The left-hand propeller for a twin-thruster survey boat: 40 a year, 55 N of thrust at 3,800 rpm, 0.54 N m rated and 0.9 N m peak. Seen from astern it turns anticlockwise for ahead. It also runs in reverse.

Datum: the motor bell's after face. The bell is 36 mm across and reaches 32.75 mm forward; a fixed 42 mm pod ends 35.25 mm forward. The bell has three M3 threads, 7 mm deep, on a 22 mm circle at 30, 150 and 270 degrees from starboard, counted upward, and 3 mm water holes between them. A shaft head 9 mm across stands 2 mm proud in the middle. Behind comes a tail cone, 41 mm across at its front, with a socket 14.5 mm across and 2.3 mm deep. It is clamped by the same M3 x 16 screws, whose heads seat 10 mm behind the bell. A nozzle of 79 mm bore surrounds the blades.

Twisted blades on a hollow hub, 40 a year, are a job for nylon powder: no mould, and PA12 takes a knock from driftwood better than a brittle resin.

Three blades of 76 mm diameter leave 1.5 mm to the nozzle. The pitch is also 76 mm, so at 3,800 rpm the screw advances 4.8 m/s without slip. Chord grows from about 26 mm at the hub to 36 mm at the tip, while thickness falls from about 3.1 to 1.7 mm. Each blade carries 18 N about 8 mm outside the hub, roughly 4 MPa at its root.

The hub slips over the bell with 0.25 mm a side. At 41 mm across it leaves a 2.25 mm wall and sits nearly flush with the pod, 3 mm behind it. Its 5 mm floor takes the three screws and is recessed for the shaft's head. Three 3 mm holes continue the bell's water holes. A spigot, 14 mm across and 2 mm long, centres the tail cone.

The model, in CadQuery:

```python
"""Port propeller. X runs aft along the shaft, Y to starboard and Z up; the datum, the bell's after face, lies at x = 35.25."""

import math
import cadquery as cq

CLEAR = {3: 3.4, 4: 4.5, 5: 5.5, 6: 6.6}
WATER_HOLE = 3
SINTER_PLAY = 0.25  # a side, at every seat of a sintered piece
TUBE_L = 26
BUSH_FLANGE_T = 2
END_FLOAT = 0.25
BELL_D = 36
BELL_END = 7
BELL_SCREW_R = 11
BELL_X = TUBE_L + BUSH_FLANGE_T + END_FLOAT
BELL_FACE = BELL_X + BELL_END
SHAFT_HEAD_D = 9
SHAFT_HEAD_T = 2
PROP_D, PROP_PITCH, PROP_BLADES, HUB_D, HUB_FRONT, HUB_END, BLADE_X = 76, 76, 3, 41, 3, 5, 22
BLADE = [(13, 22, 3.6), (22, 27, 3), (31, 33, 2.2), (39, 36, 1.6)]  # radius, chord, thickness
TAIL_X = BELL_FACE + HUB_END
TAIL_SPIGOT_D = 14
THIRDS = (30, 150, 270)
FLUSH_HOLES = (90, 210, 330)  # water runs in at the nose, through both bushes, and out through bell, hub and tail cone


def around(radius, angles):
    return [(radius * math.cos(math.radians(a)), radius * math.sin(math.radians(a))) for a in angles]


def axial_holes(x0, x1, d, places):
    """Cutters for holes along X at the given y, z."""
    return cq.Workplane("YZ", origin=(x0, 0, 0)).pushPoints(places).circle(d / 2).extrude(x1 - x0)


hand = 1

sections = []
for radius, chord, thickness in BLADE:
    angle = hand * (90 - math.degrees(math.atan(PROP_PITCH / (2 * math.pi * radius))))
    sections.append(cq.Workplane("XY", origin=(BLADE_X, 0, radius)).slot2D(chord, thickness, angle).val())
blade = cq.Workplane(obj=cq.Solid.makeLoft(sections)).intersect(
    cq.Workplane("YZ").circle(PROP_D / 2).extrude(2 * BLADE_X, both=True)
)

bore, spigot = BELL_D / 2 + SINTER_PLAY, TAIL_SPIGOT_D / 2
prop = (
    cq.Workplane("XY")
    .polyline([
        (HUB_FRONT, 0),
        (TAIL_X + 2, 0),
        (TAIL_X + 2, spigot - 0.5),
        (TAIL_X + 1.5, spigot),
        (TAIL_X, spigot),
        (TAIL_X, HUB_D / 2),
        (HUB_FRONT, HUB_D / 2),
    ])
    .close()
    .revolve(360, (0, 0, 0), (1, 0, 0))
)
for k in range(PROP_BLADES):
    prop = prop.union(blade.rotate((0, 0, 0), (1, 0, 0), 360 * k / PROP_BLADES))

# the seat on the bell, and room for the shaft's head
seat = (
    cq.Workplane("XY")
    .polyline([
        (HUB_FRONT, 0),
        (BELL_FACE + SHAFT_HEAD_T + 0.3, 0),
        (BELL_FACE + SHAFT_HEAD_T + 0.3, SHAFT_HEAD_D / 2 + 0.3),
        (BELL_FACE, SHAFT_HEAD_D / 2 + 0.3),
        (BELL_FACE, bore),
        (HUB_FRONT + 0.8, bore),
        (HUB_FRONT, bore + 0.8),
    ])
    .close()
    .revolve(360, (0, 0, 0), (1, 0, 0))
)
prop = (
    prop.cut(seat)
    .cut(axial_holes(BELL_FACE, TAIL_X, CLEAR[3], around(BELL_SCREW_R, THIRDS)))
    .cut(axial_holes(BELL_FACE, TAIL_X, WATER_HOLE, around(BELL_SCREW_R, FLUSH_HOLES)))
)

result = prop
```
